- Needed: the front skin of a robot's left thigh, a visible panel in the robot's main colour.
- Heights are above the deck; x is outboard and y to the rear of the leg's axis.
- It lies on two faceted pieces: the knee, up to z 560, and the thigh's top, from z 735. Between them, only the rear skin's edges meet it.
- Their common surface, as half width / front face / front chamfer (width × depth): at z 530, 48 / −55 / 28 × 29 mm; at z 635, 56 / −60 / 29 × 31 mm; at z 755, 61 / −62 / 27 × 30 mm. Corners are rounded by 6 mm.
- The rear skin meets it at y 0 and is 2.5 mm thick.
- Load: a hand's push of 50 N. Indoors.
- Quantity: 20 a year.

The panel has to bridge 175 mm between knee and thigh top, so its own shape must keep it stiff. The facets do that: a front face and two deep chamfers form a channel about 60 mm deep. I keep the skin at 2.5 mm, level with the rear one, and set it 0.1 mm off the pieces below for glue.

It runs from z 507 to a peak at 800. That overlaps the knee by up to 53 mm and the thigh top by up to 65 mm. The upper edge falls away to about 762 at both sides, with its peak 15 mm outboard, so the left and right panels are handed. Outline corners have a 4 mm radius.

Resin printing makes the tapering facets in one piece without a mould; sanding and blue paint finish it. Whether the bridged part takes 50 N without cracking the glue is to be tested.

CAD program (CadQuery, mm):

```python
"""Left thigh front."""

import math
import cadquery as cq

WALL = 2.5
BOND = 0.1  # glue line between a panel and what it lies on
PANEL = WALL + BOND  # how far a panel stands proud
FAR = 400
THIGH = [(405, -35, 35, -40, 42, 16, 18, 14, 14), (430, -39, 39, -45, 44, 20, 22, 15, 15), (480, -42, 42, -50, 46, 24, 26, 17, 17), (530, -48, 48, -55, 50, 28, 29, 20, 20),
         (635, -56, 56, -60, 58, 29, 31, 24, 24), (755, -61, 61, -62, 63, 27, 30, 26, 26), (862, -62, 62, -58, 62, 25, 26, 26, 26)]
FACET_R = 6
THIGH_EDGE = [(-80, 752), (-35, 778), (15, 800), (35, 787), (80, 750)]
THIGH_HEM = [(19, 507), (46, 534), (80, 540)]


def stations(rows, offset, count):
    """Rows at even steps on curves that never overshoot the given ones, moved outward by offset."""
    steps = [math.hypot(b[0] - a[0], max(abs(v - u) for u, v in zip(a[1:5], b[1:5]))) for a, b in zip(rows, rows[1:])]
    rates = [[(v - u) / h for u, v in zip(a, b)] for a, b, h in zip(rows, rows[1:], steps)]
    slopes = [rates[0], *([2 * p * q / (p + q) if p * q > 0 else 0 for p, q in zip(a, b)] for a, b in zip(rates, rates[1:])), rates[-1]]
    even = []
    for i in range(count):
        s, k = i * sum(steps) / (count - 1), 0
        while k < len(steps) - 1 and s > steps[k]:
            s, k = s - steps[k], k + 1
        t, h = s / steps[k], steps[k]
        even.append([(1 + 2 * t) * (1 - t) ** 2 * a + t * (1 - t) ** 2 * h * p + t * t * (3 - 2 * t) * b + t * t * (t - 1) * h * q
                     for a, b, p, q in zip(rows[k], rows[k + 1], slopes[k], slopes[k + 1])])
    moved, ways = [], (-1, 1, -1, 1)
    for k, row in enumerate(even):
        a, b = even[max(k - 1, 0)], even[min(k + 1, count - 1)]
        flare = [way * (b[i] - a[i]) / (b[0] - a[0]) for i, way in enumerate(ways, 1)]
        mean = sum(flare) / 4
        rise = -offset * mean / math.hypot(1, mean)
        moved.append([row[0] + rise, *(v + way * (offset * math.hypot(1, f) + f * rise) for v, way, f in zip(row[1:5], ways, flare)), *row[5:]])
    return moved


def faceted_body(rows, offset=0, count=20):
    wires = []
    for z, x0, x1, y0, y1, *chamfers in stations(rows, offset, count):
        fw, fd, bw, bd = (c + 0.6 * offset for c in chamfers)
        corners = [(x0 + fw, y0), (x1 - fw, y0), (x1, y0 + fd), (x1, y1 - bd), (x1 - bw, y1), (x0 + bw, y1), (x0, y1 - bd), (x0, y0 + fd)]
        wires.append(rounded_outline(corners, FACET_R + offset, z))
    return cq.Workplane(obj=cq.Solid.makeLoft(wires))


def rounded_outline(corners, radius, z=0):
    """A closed outline with a radius at every corner."""
    points, arcs = [cq.Vector(x, y, z) for x, y in corners], []
    for a, b, c in zip(points[-1:] + points[:-1], points, points[1:] + points[:1]):
        u, v = (a - b).normalized(), (c - b).normalized()
        half = u.getAngle(v) / 2
        arcs.append((b + u * (radius / math.tan(half)), b + (u + v).normalized() * (radius / math.sin(half) - radius), b + v * (radius / math.tan(half))))
    edges = []
    for arc, following in zip(arcs, arcs[1:] + arcs[:1]):
        edges.append(cq.Edge.makeThreePointArc(*arc))
        edges.append(cq.Edge.makeLine(arc[2], following[0]))
    return cq.Wire.assembleEdges(edges)


def both_sides(half):
    return half + [(-x, z) for x, z in half[::-1] if x]


def make_left_thigh_front():
    front = (
        cq.Workplane("XZ")
        .polyline(THIGH_EDGE + both_sides(THIGH_HEM[::-1]))
        .close()
        .extrude(FAR)
        .edges("|Y")
        .fillet(4)
    )
    return faceted_body(THIGH, PANEL).intersect(front).cut(faceted_body(THIGH, BOND))


result = make_left_thigh_front()
```
